Design the floor and arms of a small racing quadcopter. Origin at the centre, x right, y aft, in mm.

- Motors at (±53.03, ±53.03): four M2 screws on a 9 circle, on the x and y directions, and a 3.5 shaft clip in the middle. Bells are 18.2 across and must not take a blow on an arm's end.
- M2 screws for the electronics at (±12.75, ±12.75), for posts at (±9, −20.5) and (±10, 25).
- Camera cheeks at x = ±8: tabs 2 thick, y −29.5 to −24.5, no play lengthwise.
- Battery strap, 10 x 1, down through x = ±10, centred on y = 0.
- Cable tie at y = 23; its head, 3.6 x 4.7, sinks in from x = 2.4.
- A 2.5 pin reaches a button at (0, −13).

Each motor lifts 5 N. Crashes come mostly from ahead. A spare must sell for under 10 dollars. We need 4,000 a year.

Thrust has to reach the middle without joints, so arms and floor are one plate, drilled and routed from 3 mm phenolic laminate. Carbon would be much stiffer, but not at this spare price.

The arms are 4.8 mm wide. At the electronics screws the moment is 5 × 57 = 285 N·mm. Gussets leave at least 4.3 mm of width beside each hole, so the stress is 285/(4.3 × 3²/6) = 44 MPa even if the side braces carry nothing. The braces join each front arm to the rear arm on its side, against blows from ahead.

Each arm ends in a rounded bumper 12.6 mm from the motor's axis, 3.5 mm beyond the bell. The cheek slots are 4.98 mm long, a light press on the tabs, and 2.1 mm wide, since sheet thickness varies. Small reliefs let the slots' ends stay flat. Other inside corners have at least 0.8 mm radius, for a 1.5 mm cutter.

CAD program (FreeCAD, mm):

```python
"""Base plate."""

from math import cos, radians, sin, tan

import FreeCAD as App
import Part
from FreeCAD import Vector

M2_CLEAR = 2.2
INSIDE_R, RELIEF_R = 0.8, 0.55  # smallest inside corner of the routed plates, and the reliefs in their tab slots
BASE_T = 3
CHEEK_T = 2
FRONT_POST = (9, -20.5)
REAR_POST = (10, 25)
ARM_L, ARM_W, ARM_ANGLES = 75, 4.8, (-45, 45, 135, 225)
BRACE_ROOT, BRACE_X, BRACE_W, BRACE_ANGLE = 48, 19.8, 3.2, 26
BODY_X, GUSSET_Y, GUSSET_TO = 13, 5, 24  # gussets carry each arm past its stack hole
NOSE = [(4.7, -24, 1.5), (4.7, -34.5, 1), (11.2, -34.5, 1.5), (11.8, -15.2, 2)]
TAIL = [(14.2, 17.6, 4), (9.5, 16.8, 1.5), (14.5, 26, 3), (9, 30, 3), (6, 28, 3)]
MOTOR_PAD = [(-9.5, ARM_W / 2, 2), (-4.5, 7.4, 2.5), (0, 4.8, 4), (4.5, 7, 0.6)]  # about the motor, along its arm
BUMPER, BUMPER_R, BUMPER_HOLE, BUMPER_HOLE_D = 14.5, 2.5, 8.2, 2.6
SHAFT_HOLE_D = 4
CAMERA_W = 14
CHEEK_X = CAMERA_W / 2 + CHEEK_T / 2
CHEEK_BACK = -24.5
FOOT_TAB = 5
TAB_TIGHT = 0.02
TAB_PLAY = 0.1  # the slots are so much wider than the sheet, whose thickness isn't machined
MOTOR_PCD = 9
STACK = 25.5
BOOT_Y, BOOT_HOLE = -13, 3  # the boot button is pressed with a pin, through this plate
TIE_Y = 23
TIE_HEAD = (3.6, 4.7, 5)
TIE_X = 2.4
STRAP_W = 10
STRAP_X = 10
STACK_HOLES = [(x * STACK / 2, y * STACK / 2) for x in (1, -1) for y in (1, -1)]


def both(*points):
    """Each point and its mirror image on the left side."""
    return [(side * x, y) for x, y in points for side in (1, -1)]


def on_arm(angle, along, across):
    a = radians(angle)
    return along * cos(a) - across * sin(a), along * sin(a) + across * cos(a)


def line(start, end):
    return Part.LineSegment(Vector(*start), Vector(*end)).toShape()


def arc(start, middle, end):
    return Part.Arc(Vector(*start), Vector(*middle), Vector(*end)).toShape()


def extruded(wire):
    return Part.Face(wire).extrude(Vector(0, 0, BASE_T))


def outline(corners):
    """A closed wire from its corners (x, y, radius)."""
    points = [Vector(x, y, 0) for x, y, _ in corners]
    arcs = []
    for i, (_, _, radius) in enumerate(corners):
        point = points[i]
        back = (points[i - 1] - point).normalize()
        ahead = (points[(i + 1) % len(points)] - point).normalize()
        half_angle = back.getAngle(ahead) / 2
        setback = radius / tan(half_angle)
        inward = (back + ahead).normalize()
        middle = point + inward * (radius / sin(half_angle) - radius)
        arcs.append((point + back * setback, middle, point + ahead * setback))
    edges = []
    for i, (start, middle, end) in enumerate(arcs):
        edges.append(arc(start, middle, end))
        edges.append(line(end, arcs[(i + 1) % len(arcs)][0]))
    return Part.Wire(edges)


def symmetric(half):
    return outline(half + [(-x, y, r) for x, y, r in reversed(half)])


def relieved_slot(length):
    """The slot that a cheek's tab is pressed into; its ends are flat, and its flanks are relieved for the cutter."""
    x, y, r = (CHEEK_T + TAB_PLAY) / 2, (length - TAB_TIGHT) / 2, RELIEF_R
    return extruded(Part.Wire([
        line((-x, y, 0), (x, y, 0)),
        arc((x, y, 0), (x + r, y - r, 0), (x, y - 2 * r, 0)),
        line((x, y - 2 * r, 0), (x, 2 * r - y, 0)),
        arc((x, 2 * r - y, 0), (x + r, r - y, 0), (x, -y, 0)),
        line((x, -y, 0), (-x, -y, 0)),
        arc((-x, -y, 0), (-x - r, r - y, 0), (-x, 2 * r - y, 0)),
        line((-x, 2 * r - y, 0), (-x, y - 2 * r, 0)),
        arc((-x, y - 2 * r, 0), (-x - r, y - r, 0), (-x, y, 0)),
    ]))


def round_slot(length, width):
    """A slot along Y with round ends."""
    r, y = width / 2, (length - width) / 2
    return extruded(Part.Wire([
        line((r, -y, 0), (r, y, 0)),
        arc((r, y, 0), (0, y + r, 0), (-r, y, 0)),
        line((-r, y, 0), (-r, -y, 0)),
        arc((-r, -y, 0), (0, -y - r, 0), (r, -y, 0)),
    ]))


def holes(points, diameter):
    return [Part.makeCylinder(diameter / 2, BASE_T, Vector(x, y, 0)) for x, y in points]


MOTORS = [on_arm(a, ARM_L, 0) for a in ARM_ANGLES]
MOTOR_HOLES = [(x + dx, y + dy) for x, y in MOTORS for dx, dy in (on_arm(a, MOTOR_PCD / 2, 0) for a in range(0, 360, 90))]
BUMPER_HOLES = [on_arm(a, ARM_L + BUMPER_HOLE, 0) for a in ARM_ANGLES]
POSTS = both(FRONT_POST, REAR_POST)

pad = [(u, -v, r) for u, v, r in MOTOR_PAD] + [(BUMPER, 0, BUMPER_R)] + MOTOR_PAD[::-1]
front, rear = ([(*on_arm(a, ARM_L + u, v), r) for u, v, r in pad] for a in ARM_ANGLES[:2])
root_x, root_y = on_arm(45, BRACE_ROOT, -ARM_W / 2)
brace = [(root_x, -root_y, 1.5), (BRACE_X, 0, 2), (root_x, root_y, 1.5)]
edge, knee = root_x - root_y, BRACE_X - BRACE_W / cos(radians(BRACE_ANGLE))
tip = (knee - edge) / (1 - tan(radians(BRACE_ANGLE)))
half = [(tip + edge, tip, INSIDE_R), (*on_arm(45, GUSSET_TO, -ARM_W / 2), 8), (BODY_X, GUSSET_Y, 5)]
window = [(x, -y, r) for x, y, r in reversed(half)] + [(knee, 0, 2)] + half

plate = extruded(symmetric(NOSE + front + brace + rear + TAIL))

opening = extruded(outline(window))
plate = plate.cut(opening).cut(opening.rotated(Vector(0, 0, 0), Vector(0, 0, 1), 180))

for x, y in both((CHEEK_X, CHEEK_BACK - FOOT_TAB / 2)):
    plate = plate.cut(relieved_slot(FOOT_TAB).translated(Vector(x, y, 0)))

for x, y in both((STRAP_X, 0)):
    plate = plate.cut(round_slot(STRAP_W + 2, 2).translated(Vector(x, y, 0)))

# the tie's head sinks in, under the USB cable's plug
head_x, head_y = TIE_HEAD[0] / 2, TIE_HEAD[1] / 2 + INSIDE_R
tie_head = extruded(symmetric([(head_x, -head_y, INSIDE_R), (head_x, head_y, INSIDE_R)]))
for x, y in both((TIE_X + TIE_HEAD[0] / 2, TIE_Y)):
    plate = plate.cut(tie_head.translated(Vector(x, y, 0)))

plate = plate.cut(
    holes(POSTS + STACK_HOLES + MOTOR_HOLES, M2_CLEAR)
    + holes(MOTORS, SHAFT_HOLE_D)
    + holes(BUMPER_HOLES, BUMPER_HOLE_D)
    + holes([(0, BOOT_Y)], BOOT_HOLE)
)

result = plate
Part.show(result)
```
